Outer skin of a clip-on side module on a curtain robot; one design serves both sides, turned half round, so 120,000 a year. Datum (mm): x outward from the robot's middle, y back, z from its base.
- Skin: continues a rounded box 85 wide and 56 deep, edges R23, from x 29.7 outward; flat top at z 94.
- A back plate at x 29.7 to 31.5 closes it. Screws 2.2 × 6 come from inside at (y, z) = (±15, 80), (0, 14); heads seat at x 31.8, joint at x 33.
- A sliding stem, 8 × 8 at x 36, y 0, passes through the top and rises 46. Sideways pull presses it outward there with 108 N. The plate guides its inner side.
- Latch buttons, front and rear: 28.4 high round z 46, out to x 36.5; each is pressed in by 2.
- Indoors, up to 50 °C.

Three openings could each call for a side core: two latch windows and the stem's notch. Here all of them run out to the cover's open inner edge, with sides leaning 3°, so the main core forms them and the mould opens in one straight pull.

ABS with a wall of 1.8 mm suits a visible skin. The notch leaves 0.2 mm at the stem's outer face and widens inward. Its outer end is the edge of the flat top, where the stem presses with the 108 N over 8 × 1.8 mm, at 7.5 MPa. Bending is harder on it: the strip left outside the notch is 2.3 mm deep and 1.8 high and spans 8.4. Alone, with its ends held, it sees 108 × 8.4 / 12 = 76 N mm, or 48 MPa, and ABS yields at about 40, less at 50 °C. But it is one piece with the 1.8 mm side wall below. The strip has a second moment of 1.8 × 2.3³ / 12 = 1.8 mm⁴, and 4 mm of the wall's height adds 4 × 1.8³ / 12 = 1.9, so the strip keeps about half the bending: 24 MPa, against some 30 at which ABS yields at 50 °C. That holds, with little to spare. Press the first mouldings there with 108 N at 50 °C; if the edge stays bent, cut the mould's core so that the wall thickens inward to x 40.2, from the top down to z 84 and over y ±6. Below the edge, two ribs at y ±2.8 guide the stem's outer side along the stroke.

The windows leave at least 0.1 mm above and below each button and 0.3 at its outer edge. Short ribs behind them guide the buttons as they go in.

Three bosses meet the back plate at x 33 and give each screw 4.8 mm of thread. The top's edge is rounded by 0.8, and a fine groove runs down the side.

CAD program (build123d, mm):

```python
"""Module cover."""

from functools import cache
from math import radians, tan
from build123d import *

WALL = 2
RIB = 1.2
DRAFT = 1
SHUT_OFF = 3  # the lean of a window's edges, where the mould's halves shut on each other
PLAY = 0.2
SEAM = 0.1
BLEND = 0.8
FINE_SEAM = (0.4, 0.25)  # width, depth
WIDTH, DEPTH, HEIGHT = 85, 56, 166
FACE_Y, BODY_R, FLANK_X, SHOULDER_Z = DEPTH / 2, 23, 29.5, 94
SMALL_PILOT = 1.8
SMALL_BOSS = 4.6
MODULE_X = FLANK_X + PLAY
MODULE_WALL = 1.8
SLIDER_X = 36
LATCH_Z = 46
LATCH_L = 28.4
LATCH_X = 36.5
LATCH_STROKE = 2
LATCH_BACK_Y = 16.4
STEM_W = 8
STEM_T = 8
BAR_Z = (18.5, 22)
SHELF_Z = 90.4
RAILS_Y = (-2.8, 2.8)
MODULE_SCREWS = ((-15, 80), (15, 80), (0, 14))
MODULE_JOINT_X = 33
CUT, KEEP, SIDES = Mode.SUBTRACT, Mode.INTERSECT, (-1, 1)
SKETCH_PLANES = {"x": (Plane.YZ, 1), "y": (Plane.XZ, -1), "z": (Plane.XY, 1)}


def span(size, middle=0):
    return middle - size / 2, middle + size / 2


def sided(side, pair):
    return side * pair[0], side * pair[1]


def oblong(across, high, radius=0):
    with BuildSketch() as sketch, Locations((sum(across) / 2, sum(high) / 2)):
        size = abs(across[1] - across[0]), abs(high[1] - high[0])
        if radius:
            RectangleRounded(*size, radius)
        else:
            Rectangle(*size)
    return sketch.sketch


def disc(at, diameter):
    with BuildSketch() as sketch, Locations(at):
        Circle(diameter / 2)
    return sketch.sketch


def outline(*corners):
    """A polygon; a corner's third number is its radius."""
    with BuildSketch() as sketch:
        with BuildLine():
            Polyline([corner[:2] for corner in corners], close=True)
        make_face()
        for u, v, radius in (corner for corner in corners if len(corner) == 3):
            fillet(sketch.vertices().sort_by_distance((u, v, 0))[0], radius)
    return sketch.sketch


def pad(sketch, axis, start, end, draft=DRAFT, mode=Mode.ADD):
    """Extrudes a sketch along an axis. It has its size at start, and narrows by the draft toward end."""
    plane, way = SKETCH_PLANES[axis]
    rise = way * (end - start)
    for face in sketch.faces():
        prism = Solid.extrude(face, (0, 0, rise))
        if draft:
            walls = [wall for wall in prism.faces() if abs(wall.normal_at().Z) < 0.5]
            prism = prism.draft(walls, Plane((0, 0, 0), z_dir=(0, 0, rise)), draft)
        add(plane.offset(way * start).location * prism, mode=mode)


def box(x, y, z, mode=Mode.ADD):
    pad(oblong(x, y), "z", *z, draft=0, mode=mode)


@cache
def module_form(inset=0):
    """The rounded box of the lower body, beyond the right flank."""
    with BuildPart() as form:
        box(span(WIDTH - 2 * inset), span(DEPTH - 2 * inset), (inset, HEIGHT))
        fillet(form.edges().filter_by(Axis.Z) + form.edges().group_by(Axis.Z)[0], BODY_R - inset)
        pad(oblong(span(2 * DEPTH), (-WALL, SHOULDER_Z - inset)), "x", MODULE_X, WIDTH, mode=KEEP)
    return form.part


def latch_window(side):
    low, high = span(LATCH_L + PLAY, LATCH_Z)
    lean = (LATCH_X - MODULE_X + 1) * tan(radians(SHUT_OFF))
    edge = LATCH_X + 1.5 * PLAY
    with BuildPart() as window:
        pad(outline((MODULE_X - 1, low - lean), (edge, low, 2.3), (edge, high, 2.3), (MODULE_X - 1, high + lean)), "y", side * (LATCH_BACK_Y - 1), side * FACE_Y, 0)
        pad(oblong(span(DEPTH), (0, SHOULDER_Z)), "x", MODULE_X - WALL, WIDTH, SHUT_OFF, KEEP)
    return window.part


def stem_notch():
    with BuildPart() as notch:
        pad(oblong(span(STEM_W + 2 * PLAY), (SHELF_Z, SHOULDER_Z + 1)), "x", SLIDER_X + STEM_T / 2 + PLAY, FLANK_X, -SHUT_OFF)
    return notch.part


with BuildPart() as cover:
    add(module_form())
    fillet([e for e in cover.faces().sort_by(Axis.Z)[-1].edges() if e.center().X > MODULE_X + SEAM], BLEND)
    with BuildPart(mode=CUT):  # the seam down its side is a groove in one moulding
        box((FLANK_X, WIDTH), span(FINE_SEAM[0]), (0, SHOULDER_Z))
        add(module_form(FINE_SEAM[1]), mode=CUT)
    with BuildPart(mode=CUT):
        add(module_form(MODULE_WALL))
        for at in MODULE_SCREWS:
            pad(disc(at, SMALL_BOSS), "x", MODULE_JOINT_X, WIDTH, -DRAFT, CUT)
        for y in RAILS_Y:
            pad(oblong(span(RIB, y), (BAR_Z[1], SHELF_Z - 1)), "x", SLIDER_X + STEM_T / 2 + PLAY, WIDTH, -DRAFT, CUT)
        for side in SIDES:
            for z in span(LATCH_L - 3 * WALL, LATCH_Z):  # guides for the latch buttons
                pad(oblong(sided(side, (LATCH_BACK_Y - LATCH_STROKE, FACE_Y)), span(RIB, z)), "x", LATCH_X + 1.5 * PLAY, WIDTH, -DRAFT, CUT)
    add([stem_notch(), *(latch_window(side) for side in SIDES)], mode=CUT)
    for at in MODULE_SCREWS:
        pad(disc(at, SMALL_PILOT), "x", MODULE_JOINT_X, MODULE_JOINT_X + 5.4, 0, CUT)

result = cover.part
```
